The cam of a spring-driven switch swings 92 degrees on this axle at every operation. The axle stands on a 3 mm steel plate with a 6.2 mm hole and is steadied by an 8.2 mm hole in a 1.5 mm wall, whose near face is 20 mm above the plate. On it turn an arm with an 8.1 mm bore, just above the plate, and the cam's bush with an 8 mm reamed bore, from 3.1 to 16 mm above the plate. The main spring pushes sideways with up to 206 N, about 10 mm above the plate. It works indoors with grease, 2,000 are needed each year, and it must not come loose from the plate.

A shoulder and a peened tail fix the axle without a thread that could slacken. The tail is 6 mm in diameter and is turned 6 mm long: 3 mm fills the plate, and the other 3 mm is spread after fitting into a head 8.5 mm across and 1.5 mm high (85 mm³ / 28.3 mm² = 3 mm). The program draws it already peened.

The running length is 7.88 mm in diameter, which gives the reamed bush 0.12 mm of play, with zinc plating still to come off that. It is 24.5 mm long and so passes through the upper wall and stands 3 mm proud, which makes it easy to find the hole when the mechanism is lifted in.

The upper hole has 0.3 mm of play, so the axle may have to stand alone at first. Then 206 N × 10 mm = 2.1 N·m bends the 6 mm tail to about 97 MPa. 23MnB4 takes that easily and is still ductile enough to peen. The piece is turned from bar, as the steps are simple and concentric.

CAD program (OpenSCAD, mm):

```openscad
// Spindle.

$fn = 96;

T = 1.5;
PLATE = 3;
PIN = 8;
TAIL = 6;
PEEN = [8.5, 1.5];
STUB = 3;
GAP = 20;
STAKED = [PEEN, [TAIL, PLATE]];
SPINDLE_STEPS = concat(STAKED, [[PIN - 0.12, GAP + T + STUB]]);

// Length of the first n steps.
function reach(steps, n) = n == 0 ? 0 : steps[n - 1][1] + reach(steps, n - 1);

// A round piece from z upward, each step as [diameter, length].
module turned(z, steps) {
    translate([0, 0, z])
        rotate_extrude()
            polygon([
                [0, 0],
                for (i = [0 : len(steps) - 1])
                    each [
                        [steps[i][0] / 2, reach(steps, i)],
                        [steps[i][0] / 2, reach(steps, i + 1)]
                    ],
                [0, reach(steps, len(steps))]
            ]);
}

turned(-PLATE - PEEN[1], SPINDLE_STEPS);
```
